This body guides two sequin strips to the needle of an embroidery machine. Positions are along the strip, away from the needle, from a zero 1.6 mm behind the strip plate's tip, then up from the underside of the strip plate.

- Strip plate: 2 mm thick and 19.6 mm wide, under the foot. Ahead of 28 mm it is at most 10 mm wide. M3 screws from below at 35 mm (6.5 mm off centre) and 114 mm (central).
- Two feed rods, each 2.5 mm thick, slide side by side on edge through 7 mm, guided by 3 mm dowels at (40, 8) and (58, 8). Behind the dowels the rods reach to 100 mm.
- Each rod has a 0.5 mm wire pawl on its outer flank, working between 64 and 93 mm.
- A felt pad, 20 × 6 × 4 mm, presses on the strips at 104 to 110 mm; its lower face is at 0.6 mm.
- Cutter: pivots on a pressed 3 mm pin at (23, −3), on one side.
- A side plate with M3 threads at (108, 8) and (120, 8) carries the foot.

The rods push with up to 23 N. 720 a year.

Everything here refers to everything else, so I mill one block: 6061 aluminium, 108 × 20 × 12 mm, anodised. With the cutter's ear it is 20 mm high, and so is its stock. It lies on the strip plate and is about as wide.

A slot 5.2 mm wide goes right through its height and is open at the needle end. The two rods fill it with 0.2 mm to spare, so they keep each other upright. From 62 to 100 mm it widens to 6.6 mm, since rods and pawls together measure 6 mm.

A cross groove 2.6 mm deep seats the felt so that it stands out below and presses on the strips.

The cutter's pivot lies below the block. A small ear, 10 mm long, reaches down 8 mm on that side only, so the strips pass beside it.

Dowel and pin holes are 2.98 mm, for a press fit. The side screws pass through 3.4 mm holes, and the strip plate's rear thread runs up between them.

The model, in CadQuery:

```python
"""Feeder foot."""

import cadquery as cq

PITCH = {3: 0.5, 4: 0.7, 5: 0.8, 6: 1, 8: 1.25, 10: 1.5, 16: 2}  # ISO 261 coarse threads
CLEAR = {3: 3.4, 4: 4.5, 5: 5.5, 6: 6.6, 8: 9, 10: 11}  # ISO 273 clearance holes
FOOT_W = 10
FOOT_SCREWS = [(108, 8), (120, 8)]
FOOT_DOWELS = [(40, 8), (58, 8)]
CUTTER_AT = (23, -3)
STRIP_SCREWS = [(35, 6.5), (114, 0)]
FELT = (104, 110, 4.6)


def block(x0, x1, y0, y1, z0, z1):
    return cq.Workplane("XY", origin=(x0, y0, z0)).box(x1 - x0, y1 - y0, z1 - z0, centered=False)


p = (
    block(18, 126, -FOOT_W, FOOT_W, 2, 14)
    .union(block(18, 28, -FOOT_W, -5.3, -6, 2))  # ear for the cutter's pivot, which lies below the block
    .cut(block(10, 102, -2.6, 2.6, 2, 14).edges("|Z").fillet(2.55))  # way of the two feed rods
    .cut(block(62, 100, -3.3, 3.3, 2, 14).edges("|Z").fillet(2.55))  # and of their pawls
    .cut(block(*FELT[:2], -FOOT_W, FOOT_W, 2, FELT[2]))
)

# cross holes, from the rear face to the front
p = (
    p.copyWorkplane(cq.Workplane("XZ", origin=(0, FOOT_W, 0)))
    .pushPoints(FOOT_DOWELS + [CUTTER_AT])
    .circle(2.98 / 2)
    .cutBlind(2 * FOOT_W)
    .pushPoints(FOOT_SCREWS)
    .circle(CLEAR[3] / 2)
    .cutBlind(2 * FOOT_W)
)

# Blind threads, drilled two pitches deeper.
p = (
    p.copyWorkplane(cq.Workplane("XY", origin=(0, 0, 2)))
    .pushPoints(STRIP_SCREWS)
    .circle(3 / 2)
    .cutBlind(7)
    .pushPoints(STRIP_SCREWS)
    .circle((3 - PITCH[3]) / 2)
    .cutBlind(7 + 2 * PITCH[3])
)

result = p
```
